To bring its battery into the open, a truck couples the battery's roller tray to the moving mast carriage with two loose pins. Each pin is 16 mm thick and drops from above into a catch on the carriage; its tip ends 239 mm above the floor and tapers over the last 4 mm. The carriage's top plate is at 225 mm, and a fixed plate passes over it with its underside at 265 mm. The middle of each catch lies 8 mm behind the top plate's front edge. Battery and tray weigh about 480 kg and need some 500 N to roll. The driver cannot park the carriage to the millimetre. The catches, 200 a year, stay on the carriage for good.

The room between the two plates is 40 mm high. A block of 33 mm uses most of it and passes 7 mm under the fixed plate. Its top is then at 258 mm, so the pin reaches 19 mm into it.

The hole is 20 mm for a 16 mm pin. That gives 2 mm of play in every direction, so the pin still drops in when the carriage stops slightly off. Rattle does not matter in a coupling that is used only for battery work.

The pull is small, 250 N for each catch. The 40 × 40 mm outline is there for handling and welding: it leaves 10 mm of wall round the hole and a long seam on the carriage. The block overhangs the plate's front edge by 12 mm, so the seam runs along the other three sides, 96 mm in all. S355 square bar is sawn to length and drilled through, with no other machining.

The model, in FreeCAD:

```python
"""Draw lug."""

import FreeCAD as App
import Part
from FreeCAD import Vector

TRAY_PIN_HOLE = 17
DRAW_LUG = (40, 33)


def make_draw_lug():
    """z = 0 is its underside, on the carriage's top plate, 225 above the floor. With the mast drawn in, it stands under a pin's hole in the battery tray."""
    a, height = DRAW_LUG[0] / 2, DRAW_LUG[1]
    lug = Part.makeBox(2 * a, 2 * a, height, Vector(-a, -a, 0))
    hole = Part.makeCylinder((TRAY_PIN_HOLE + 3) / 2, height)
    return lug.cut(hole)


result = make_draw_lug()
Part.show(result)
```
